A tube union in an analyser's wet tray needs a holder, so that a user can undo a capillary with one hand.

- Datum: on the tray's upper face, directly below the union's seat. x runs along the union's axis, z up.
- Union: thread M10 x 1, axis 31.5 above the tray, seat facing +x. Its collar is 15 across; a panel nut 14 across flats grips from the other side. It suits thin panels.
- Tray: 1.5 stainless sheet with two 3.4 holes at x -10, y ±5.5, nuts below.
- Load: 30 N of hand force along the axis while a fitting is pushed in.
- Room: an insulated oven hangs 60 above the tray.
- Surroundings: leaked chloride and citrate buffer can stand in the tray.
- 150 pieces a year.

A seat square to the tray and two floor screws call for a plain angle. It is laser-cut from 1.5 mm stainless 316 and bent once. Coated steel would rust at its cut edges in standing buffer, and 304 pits where chloride stands, first in the gap under the foot. 316 resists longer and is as strong, but it can pit there too in time: leaks must still be rinsed off soon.

The angle is 22 wide, 41.5 high and has a 16 mm foot. The 10.2 hole leaves 5.9 mm of metal on each side and room for the panel nut, which is 16.2 over its corners. The foot turns away from the collar, under the nut, so the user's side stays clear.

The hand force bends the upright just above the fold: 30 N x 30 mm = 900 N mm on a section of 22 x 1.5²/6 = 8.25 mm³, or 109 MPa. The foot is weaker across its two holes, where a push toward the nut's side puts 30 N x 31.5 mm = 945 N mm on (22 - 2 x 3.4) x 1.5²/6 = 5.7 mm³, or 166 MPa. 316 yields at about 210 MPa, so the bracket springs back. Two screws, 11 apart, keep it from turning when the fitting is tightened.

CAD program (FreeCAD, mm):

```python
"""Tray union bracket, of stainless 316 sheet. The brief's datum lies at (46, 64, 23.5) here; the axes run the same way."""

import math
import FreeCAD as App
import Part
from FreeCAD import Vector

X, Y, Z = Vector(1, 0, 0), Vector(0, 1, 0), Vector(0, 0, 1)

M3_FREE = 3.4
T = 1.5
FOOT_H = 10
TRAY_LIFT = 12
TRAY_Z = FOOT_H + TRAY_LIFT + T
# the middle of the union's seat, and the two screw holes at the foot's upper face
COLUMN_UNION = Vector(46, 64, 55)
UNION_FEET = [Vector(36, 64 + dy, TRAY_Z + T) for dy in (-5.5, 5.5)]


def drill(shape, places, d, depth, way=Z):
    """Holes that run from 1 above each place to 1 beyond the depth, against way."""
    tools = [Part.makeCylinder(d / 2, depth + 2, p + way, way * -1) for p in places]
    return shape.cut(tools)


def fold(span, top, corner, end, t):
    """A bent strip, drawn out along y. The top, corner and end run along the outside face."""
    x, z = corner
    y = span[0]
    cx, cz = x - 2 * t, z + 2 * t  # the bend's centre

    def bend(radius):
        k = radius * math.sqrt(0.5)
        return Part.Arc(
            Vector(cx + radius, y, cz),
            Vector(cx + k, y, cz - k),
            Vector(cx, y, cz - radius),
        ).toShape()

    outside = [Vector(cx, y, z), Vector(end, y, z), Vector(end, y, z + t), Vector(cx, y, z + t)]
    upright = [Vector(x - t, y, cz), Vector(x - t, y, top), Vector(x, y, top), Vector(x, y, cz)]
    edges = [bend(2 * t)]
    edges += Part.makePolygon(outside).Edges
    edges.append(bend(t))
    edges += Part.makePolygon(upright).Edges
    return Part.Face(Part.Wire(edges)).extrude(Vector(0, span[1] - span[0], 0))


x, y, z = COLUMN_UNION
part = fold((y - 11, y + 11), z + 10, (x, TRAY_Z), UNION_FEET[0].x - 6, T)
part = drill(part, [COLUMN_UNION], 10.2, T, X)
part = drill(part, UNION_FEET, M3_FREE, T)

result = part
Part.show(result)
```
